Air leaves a small electronic case through three holes in a side wall, and a patch of woven mesh inside keeps dirt out. Something must hold that patch to the wall.
- Holes: 2.2 mm across, in a row, 4 mm apart. The middle one is the datum.
- Mesh: 14 x 5.2 mm with 0.5 mm corners, its centre 0.8 mm above the datum, its long side along the row.
- A screw boss starts 1.9 mm below the datum.
- The holes must stay fully open, and the mesh over them clean.
- Warm indoor air; no load but the patch's own weight.
- It is fitted by hand from inside, without curing or tools, on 30,000 cases a year.

Liquid glue would creep into the mesh and need time to set. Double-sided polyester tape, 0.15 mm thick and die-cut, does neither.

Its outline is the mesh's own, 14 x 5.2 mm, so the two can be joined on the bench and stuck in as one patch. One window of 11.4 x 2.8 mm spans all three holes, whose row measures 10.2 x 2.2 mm. Three separate holes would leave narrow bridges of adhesive and would need closer placing.

The window sits 0.6 mm below the tape's middle because the boss keeps the patch from reaching lower. That leaves a land of only 0.6 mm below, against 1.8 mm above and 1.3 mm at the ends. The upper land does most of the holding, and the lower one only closes the edge.

A patch placed by hand can stray by about 0.5 mm. A window of 10.6 x 2.4 mm would clear the holes by only 0.1 mm above and below and 0.2 mm at the ends, and the tape could cover part of them. So the window is larger, and the patch is fitted resting on the boss, 0.1 mm below its nominal place. That gives the holes 0.2 mm below, 0.4 mm above and 0.6 mm at the ends. More than 0.2 mm off the boss, the tape would reach the holes, so the patch is pushed against the boss before it is pressed to the wall.

The model, in build123d:

```python
"""Vent tape.

The origin is the middle of its outline, 0.8 mm above the middle hole; X runs along the row, Y up, and Z = 0 lies on the wall.
VENT_UP and VENT_MESH_UP are the heights of the holes and of the mesh's centre from the case's axis.
"""

from build123d import *

EDGE_R = 0.5
VENT_UP = -12.8
TAPE_THICK = 0.15
VENT_MESH_LONG, VENT_MESH_WIDE, VENT_MESH_UP = 14.0, 5.2, -12.0  # off centre, to clear the boss below
VENT_WINDOW_LONG, VENT_WINDOW_WIDE = 11.4, 2.8
VENT_WINDOW_RISE = 0.2  # the window's middle above the holes': the patch rests on the boss and can stray only upward

with BuildPart() as tape:
    with BuildSketch():
        RectangleRounded(VENT_MESH_LONG, VENT_MESH_WIDE, EDGE_R)
        with Locations((0, VENT_UP + VENT_WINDOW_RISE - VENT_MESH_UP)):
            RectangleRounded(VENT_WINDOW_LONG, VENT_WINDOW_WIDE, 2 * EDGE_R, mode=Mode.SUBTRACT)
    extrude(amount=TAPE_THICK)

result = tape.part
```
